Design the ring that keeps the front glass in an underwater lamp. The lamp's body is 50 mm in diameter, with an M45 × 1 thread in its mouth, 6.8 mm deep, and behind that a relief that ends at a shoulder 8.8 mm from the front face. Measured back from its front face, the glass disc, 41 mm in diameter and 4 mm thick, begins at 9 mm; an O-ring round its edge already seals it, and it must not be squeezed between metal. The O-ring's groove, 43.3 mm across, is open to the front at that shoulder, and the ring has to close it. Behind it is a 20 W reflector bulb in a 35.4 mm bore, and its light has to get out. As the bulb warms the trapped air, the glass is pushed outward with some 40 N. The ring must come off to change bulbs, yet hold when the lamp scrapes along a wall. There are two lamps on each of 25 crawlers a year.

The ring has to stop the glass from coming out and keep the O-ring in its groove, but need not press on either, so it should end just short of them. The threaded part is 8.7 mm long and a 3 mm rim seats on the lamp's front face. That leaves 0.3 mm to the glass, and 0.1 mm to the shoulder, however hard the ring is tightened.

The opening is 36 mm: a little wider than the bulb's bore, so that only the spreading edge of the beam is cut off, and still 2.5 mm under the glass's edge all round. The rim is 50 mm across, flush with the body, and gives a wall nothing to catch.

Two blind holes, 3 mm wide and 2.2 mm deep on a 42 mm circle, take a pin spanner, so nothing projects for changing bulbs. A relief behind the thread lets the rim seat fully. It is turned from 6061 bar.

The model, in CadQuery:

```python
"""Lamp bezel. Z = 0 is its end next to the glass, and Z runs forward, out of the lamp; the rim seats on the lamp's front face at z = 8.7.
LAMP_L, GLASS_Z and BEZEL_Z are measured from the lamp's rear end."""

import cadquery as cq

LAMP_D = 50
LAMP_L = 56
GLASS_Z = 43
GLASS_T = 4
LAMP_THREAD = 45
BEZEL_Z = GLASS_Z + GLASS_T + 0.3
BEZEL_L, BEZEL_RIM = LAMP_L - BEZEL_Z, 3
BEZEL_TOP = BEZEL_L + BEZEL_RIM
BORE_D = 36
GROOVE_D, GROOVE_W = LAMP_THREAD - 1.6, 2
EDGE = 0.5

# The half section, its outside corners chamfered
section = [
    (BORE_D / 2 + EDGE, 0),
    (LAMP_THREAD / 2 - EDGE, 0),
    (LAMP_THREAD / 2, EDGE),
    (LAMP_THREAD / 2, BEZEL_L - GROOVE_W),
    (GROOVE_D / 2, BEZEL_L - GROOVE_W),
    (GROOVE_D / 2, BEZEL_L),
    (LAMP_D / 2 - EDGE, BEZEL_L),
    (LAMP_D / 2, BEZEL_L + EDGE),
    (LAMP_D / 2, BEZEL_TOP - EDGE),
    (LAMP_D / 2 - EDGE, BEZEL_TOP),
    (BORE_D / 2 + EDGE, BEZEL_TOP),
    (BORE_D / 2, BEZEL_TOP - EDGE),
    (BORE_D / 2, EDGE),
]

bezel = cq.Workplane("XZ").polyline(section).close().revolve(360, (0, 0), (0, 1))

# for a pin spanner
holes = (
    cq.Workplane("XY", origin=(0, 0, BEZEL_TOP))
    .polarArray(42 / 2, 45, 360, 2)
    .circle(3 / 2)
    .extrude(-2.2)
)

result = bezel.cut(holes)
```
